In a robot's spring balancer a ground 70 mm rod slides in and out by up to 280 mm, and this part guides it through the front wall. Measured from the wall's front face, which is 197 mm across, there is a 120 mm bore 37 mm deep, then 30 mm of clearance 124 mm wide, and on the face a circle of six M10 threads, 160 mm across. Behind the wall the part is surrounded by a coil spring of 152 mm inside diameter. The rod's outer end, up to 428 mm in front of the face, brings a side load of about 0.5 kN. Dust must stay out and no one will grease it. 300 a year.

A side load far out on a rod asks for two bearings well apart. I use bought dry bushes, 70 × 75 × 50 mm, with 113 mm between their middles. The front one then carries 0.5 × 553/113 = 2.4 kN, or 0.7 MPa over 70 × 50 mm, which is light.

The body reaches 150 mm behind the wall's face. Its rear is 100 mm across, which leaves 26 mm all round inside the spring, and a cone leads up to the 119.94 mm pilot. In front a flange of 184 mm, 20 mm thick, has six 11 mm holes.

Both bush seats are 75 mm. Between them the bore is 72 mm, so the rod doesn't touch the iron. An 80 mm recess, 7 mm deep at the mouth, takes a wiper against dust.

It is cast in ductile iron round a core, which saves boring out a solid, and turned all over.

The model, in CadQuery:

```python
"""Rod guide. z runs along the rod, toward its outer end; the wall's front face is at z = 360."""

import cadquery as cq

LEAD = 0.8  # lead-in chamfers
PLAY = 0.06  # off the diameter of a pilot or a journal
CAN_FRONT = 360
ROD_D = 70
SLEEVE_PILOT, SLEEVE_REAR, SLEEVE_FRONT = 120, 210, 380
BUSH = (70, 75, 50)
WIPER = (70, 80, 7)
SCREW_CLEAR, SCREW_PCD = 11, 160

BUSH_SEAT, WIPER_Z = BUSH[1] / 2, SLEEVE_FRONT - WIPER[2]
PILOT_R = SLEEVE_PILOT / 2 - PLAY / 2

# (r, z) corners
ROD_GUIDE = [
    (BUSH_SEAT, SLEEVE_REAR + LEAD),
    (BUSH_SEAT + LEAD, SLEEVE_REAR),
    (50 - LEAD, SLEEVE_REAR),
    (50, SLEEVE_REAR + LEAD),
    (50, CAN_FRONT - 60),
    (PILOT_R, CAN_FRONT - 40),
    (PILOT_R, CAN_FRONT),
    (92 - LEAD, CAN_FRONT),
    (92, CAN_FRONT + LEAD),
    (92, SLEEVE_FRONT - LEAD),
    (92 - LEAD, SLEEVE_FRONT),
    (WIPER[1] / 2 + LEAD, SLEEVE_FRONT),
    (WIPER[1] / 2, SLEEVE_FRONT - LEAD),
    (WIPER[1] / 2, WIPER_Z),
    (BUSH_SEAT + LEAD, WIPER_Z),
    (BUSH_SEAT, WIPER_Z - LEAD),
    (BUSH_SEAT, WIPER_Z - BUSH[2]),
    (ROD_D / 2 + 1, WIPER_Z - BUSH[2]),
    (ROD_D / 2 + 1, SLEEVE_REAR + BUSH[2]),
    (BUSH_SEAT, SLEEVE_REAR + BUSH[2]),
]
blank = cq.Workplane("XZ").polyline(ROD_GUIDE).close().revolve(360, (0, 0), (0, 1))

# clearance holes of the sleeve screws, through the flange
result = (
    blank.faces(">Z")
    .workplane(origin=(0, 0, SLEEVE_FRONT))
    .polarArray(SCREW_PCD / 2, 0, 360, 6)
    .hole(SCREW_CLEAR)
)
```
